Behind a 45 kW motor turns a 280 mm fan. Its cover guards it and leads the air forward along the frame's fins. Distances run back from the frame's end face.

- Rear shield: four ears at 45° on a 231 mm radius, 36 mm deep, with M10 radial holes at 22 mm.
- The shield's body has a radius of 197 mm, and the fins beside it reach 212 mm. The air leaves between these radii.
- The fan runs from 109 to 188 mm.
- A grease nipple points up at 48 mm and ends at a radius of 200 mm. A grease gun must reach it with the cover on.
- A 12 mm test finger, 80 mm long, must not touch the fan.
- The cover may reach back 302 mm and be 510 mm wide.
- It carries only its own weight, outdoors.
- 4,000 a year.

Guard, air guide and grille come as one sand casting in iron, with a 5 mm wall; one core shapes the inside and the grille.

The hood widens from the fan toward the frame. Its mouth has an inner radius of 212 mm, so the air leaves through a 15 mm gap round the shield, straight onto the fins. Four bulges make room for the ears. Inside them, machined pads clear the ears by 0.25 mm, and the bolts draw them down.

The grille has seven rings of slots, 7 mm wide outside and under 8 mm inside, which stop the 12 mm finger. The slots end at a radius of 120.5 mm. Beyond that the rim is closed, so air that the blade tips throw outward doesn't escape to the rear.

A 20 mm hole above the nipple lets the grease gun in. Hole and mouth are wider than the finger, but the fan lies more than 80 mm from both.

CAD program (FreeCAD, mm):

```python
"""Fan cover. Z runs back from its mouth, 4 mm behind the frame's end face; Y points up.

REAR (the frame's end face), COVER_X (the mouth) and COVER_BOLT_X are places along the motor, counted forward from the shaft's shoulder.
"""

import math

import FreeCAD as App
import Part
from FreeCAD import Vector

REAR = -538
NIPPLE_Z = 48
EAR_R = 231
COVER_X, COVER_LENGTH, COVER_WALL, COVER_SEAT, COVER_BOLT_X = -542, 206, 5, 236, -560
COVER_PAD_R, COVER_PAD_DEPTH, COVER_PAD_ARC, COVER_CUTTER = EAR_R + 0.25, 34, 3.2, 14.287
GUN_HOLE = 20
GRILLE_SLOT, GRILLE_RINGS = 7, range(27, 120, 15)  # the closed rim overlaps the blades' tips
X, Y, Z = Vector(1, 0, 0), Vector(0, 1, 0), Vector(0, 0, 1)


def outline(*points):
    """A polygon; a third number rounds that corner."""
    corners = [Vector(point[0], point[1], 0) for point in points]
    runs = []
    for i, point in enumerate(points):
        corner = corners[i]
        if len(point) == 3:
            radius = point[2]
            back = (corners[i - 1] - corner).normalize()
            ahead = (corners[(i + 1) % len(corners)] - corner).normalize()
            half = back.getAngle(ahead) / 2
            reach = radius / math.tan(half)
            middle = corner + (back + ahead).normalize() * (radius / math.sin(half) - radius)
            runs.append((corner + back * reach, middle, corner + ahead * reach))
        else:
            runs.append((corner,))
    edges = []
    for i, run in enumerate(runs):
        edges.append(Part.LineSegment(runs[i - 1][-1], run[0]).toShape())
        if len(run) == 3:
            edges.append(Part.Arc(*run).toShape())
    return Part.Face(Part.Wire(edges))


def polar(shape, count, start=0):
    return [shape.rotated(Vector(), Z, start + i * 360 / count) for i in range(count)]


def diagonals(shape):
    return polar(shape, 4, 45)


GUN_PORT = Vector(0, 215, NIPPLE_Z + COVER_X - REAR)  # in the fan cover, over the rear nipple


def hood(inset):
    """The fan cover's outer body, or the room in it."""
    sections = []
    for z, r in ((0, COVER_SEAT + 2.5), (42 - inset, COVER_SEAT + 0.5), (78 - inset, 174)):
        crest, half = r - inset, 21 - inset / 2
        section = outline((r - 50, inset - 56), (crest, -half, 10 - inset), (crest, half, 10 - inset), (r - 50, 56 - inset))
        sections.append(section.OuterWire.translated(Vector(0, 0, z)))
    bulge = Part.makeLoft(sections, True, True)

    profile = outline((-20, -25), (221, -25), (209, 52, 30), (169, 84, 40), (163, COVER_LENGTH, 22), (-20, COVER_LENGTH))
    if inset:
        profile = profile.makeOffset2D(-inset)
    profile = profile.common(Part.makePlane(300, 300)).Faces[0]
    body = profile.rotated(Vector(), X, 90).revolve(Vector(), Z, 360)
    return body.fuse(diagonals(bulge)).removeSplitter()


def fan_cover_casting():
    low, high, half = COVER_LENGTH - COVER_WALL - 1, COVER_LENGTH + 1, GRILLE_SLOT / 2
    cover = hood(0).cut(hood(COVER_WALL))

    # pads that sit on the shield's ears
    sections = []
    for z, draft in ((0, 40 * math.tan(math.radians(1.2))), (40, 0)):
        u, v = 4 - draft, 12 - draft
        section = outline((EAR_R - u, -v), (EAR_R + u, -v), (EAR_R + u, v), (EAR_R - u, v))
        sections.append(section.OuterWire.translated(Vector(0, 0, z)))
    pad = Part.makeLoft(sections, True, True)
    cover = cover.fuse(diagonals(pad)).removeSplitter()

    # grille
    rings = []
    for r in GRILLE_RINGS:
        slot = outline((r - half - 0.4, low), (r + half + 0.4, low), (r + half, high), (r - half, high))
        rings.append(slot.rotated(Vector(), X, 90).revolve(Vector(), Z, 360))
    spoke = outline((-4, low - 1), (4, low - 1), (4.5, high + 1), (-4.5, high + 1))
    spoke = spoke.rotated(Vector(), Vector(1, 1, 1), 120).extrude(X * 150)
    grille = Part.makeCompound(rings).cut(polar(spoke, 8))
    return cover.cut(grille)


def at(radius, angle):
    return Vector(radius * math.cos(math.radians(angle)), radius * math.sin(math.radians(angle)), 0)


path_r, arc, cutter_r = COVER_PAD_R - COVER_CUTTER / 2, COVER_PAD_ARC, COVER_CUTTER / 2
inner_r = path_r - cutter_r
slot = Part.Wire([
    Part.Arc(at(COVER_PAD_R, -arc), at(COVER_PAD_R, 0), at(COVER_PAD_R, arc)).toShape(),
    Part.Arc(at(COVER_PAD_R, arc), at(path_r, arc) + at(cutter_r, arc + 90), at(inner_r, arc)).toShape(),
    Part.Arc(at(inner_r, arc), at(inner_r, 0), at(inner_r, -arc)).toShape(),
    Part.Arc(at(inner_r, -arc), at(path_r, -arc) + at(cutter_r, -arc - 90), at(COVER_PAD_R, -arc)).toShape(),
])
cover = fan_cover_casting()
cover = cover.cut(diagonals(Part.Face(slot).extrude(Z * COVER_PAD_DEPTH)))

seat = Vector(COVER_SEAT, 0, COVER_X - COVER_BOLT_X)
spotface = Part.makeCylinder(24 / 2, 6, seat, X)
bolt_hole = Part.makeCylinder(11 / 2, 12, seat - X * 12, X)
gun_hole = Part.makeCylinder(GUN_HOLE / 2, 25, GUN_PORT - Y * 25, Y)
cover = cover.cut(diagonals(spotface)).cut(diagonals(bolt_hole)).cut(gun_hole)

result = cover.removeSplitter()
Part.show(result)
```
